Beside the passenger's seat there has to be a flat armrest that fills the gap to the cockpit wall. Coordinates count from the craft's axis, x to the side and y to the tail. The seat's shoulder reaches x = 495 mm. The wall has three flat faces: a post 80 mm wide at x = 735 mm, and firewalls 714.6 mm from the axis, turned 30° forward and 30° back, which run on outward to the post's flanks. Supports with M6 bolts stand at (715, 0), (646, −257) and (546, 431) mm, level at one height. The post's support reaches in to x = 695 mm. A hatch on the firewalls starts 16 mm above the supports. Someone may lean on the inner edge with 370 N. It gets damp; ten a year.

A flat panel with three bolt holes and an ear on each side of the post meets the need. I cut it from 8 mm marine plywood and paint it. It stays 8 mm below the hatch.

Its outer edge follows the three wall faces with 5 mm to the post (at least 2.9 mm at the post's corners) and about 8.5 mm to the firewalls, so a slightly uneven frame doesn't bind it. A straight edge past the post would leave a hole about 110 mm long and up to 70 mm deep on each side. So an ear fills each hole, along the firewall and 5 mm clear of the post's flank, out to x = 782 mm at its rounded tip. Only the last 24 mm stay open, in the corner where firewall and post meet. The inner edge is straight at x = 510 mm, 15 mm clear of the seat. At its widest, across the ears, the panel measures about 272 mm. It runs from y = −300 to 480 mm, far enough to take in the end bolts.

The hardest load is a hand on the inner edge opposite the post, 185 mm beyond the support. Spread over 300 mm of panel, it gives 370 × 185 / (300 × 8² / 6) = 21 MPa. Thinner board would suffer quickly, as stress rises with the inverse square of thickness.

Corners are rounded to 10 mm. The 6.6 mm holes give the bolts a little play.

The model, in CadQuery:

```python
"""Console."""

import math

import cadquery as cq

PANEL_T = 8
CONSOLE_SCREW_X = 715
LEDGE_BOLT_AT = (688, 100)
CONSOLE = [(510, -300), (642, -300), (789, -45), (730, -45), (730, 45), (789, 45), (538, 480), (510, 480)]  # an ear on each side of the post fills the gap to the firewall
CLEARANCE = {3: 3.2, 4: 4.5, 5: 5.5, 6: 6.6, 8: 9, 10: 11}


def turned(point, angle):
    x, y = point
    c, s = math.cos(math.radians(angle)), math.sin(math.radians(angle))
    return (x * c - y * s, x * s + y * c)


CONSOLE_HOLES = [(CONSOLE_SCREW_X, 0), *[turned(LEDGE_BOLT_AT, a) for a in (-30, 30)]]

console = (
    cq.Workplane("XY")
    .polyline(CONSOLE)
    .close()
    .extrude(PANEL_T)
    .edges("|Z")
    .fillet(10)
    .faces(">Z")
    .workplane(origin=(0, 0, 0))
    .pushPoints(CONSOLE_HOLES)
    .hole(CLEARANCE[6])
)

result = console
```
